Two battery packs feed four motor controllers and two small consumers on our drone. I need the conductor that joins them for one polarity. There is one for plus and one for minus, 200 a year in total.

Datum is the midpoint between two upright conducting posts, 12 mm thick and 179 mm apart. An M6 screw goes down through each. Six ring lugs must be attached, each with an M4 screw from above, 35 to 80 mm from the datum, three on each side. The other polarity's conductor runs parallel, 28 mm away centre to centre. The lugs' barrels, 6.5 mm thick, stand upright in the gap between, 11 mm from their screws.

Current is 195 A in a loaded hover and 520 A at peak, half from each post. It sits under a cover in damp air.

Half the current enters at each end, so 97.5 A flows in a hover. A copper bar 14 x 3 mm keeps 8.6 x 3 = 25.8 mm² beside a lug's hole, or 3.8 A/mm². Even if all of it ran the whole length, the bar would lose only 0.7 W. Peaks reach 10 A/mm², but briefly.

The lugs decide the hole pattern. Barrels from the two bars stand only 6 mm apart across the gap, less than their thickness, so they must not face each other. I put the holes at 37, 55 and 72 mm on one side and 46, 64 and 79 mm on the other. The same bar turned half round then serves the other polarity, and its barrels fall between the first ones, at least 9.2 mm apart between centres.

The bar is cut by laser with round ends. The lug holes are 5.4 mm for clinch nuts, since no one can hold a loose nut under there. Tin keeps the contact faces sound in damp air.

CAD program (build123d, mm):

```python
"""Bus bar. Stands on a post over each battery socket; the leads' lugs are screwed to clinch nuts in it."""

from build123d import *

M6_CLEAR = 6.6
M4_CLINCH = 5.4
PACK_X = 89.5
BUS_W = 14
BUS_T = 3
BUS_LUGS = {"spine": (37, 46), "cross": (55, 64), "tap": (72, 79)}          # toward each end of a bar; the minus bar lies the other way round

with BuildPart() as bar:
    with BuildSketch():
        SlotCenterToCenter(2 * PACK_X, BUS_W)
    extrude(amount=BUS_T)
    with Locations(*[(x, 0) for near, far in BUS_LUGS.values() for x in (near, -far)]):
        Hole(M4_CLINCH / 2)
    with GridLocations(2 * PACK_X, 0, 2, 1):
        Hole(M6_CLEAR / 2)

result = bar.part
```
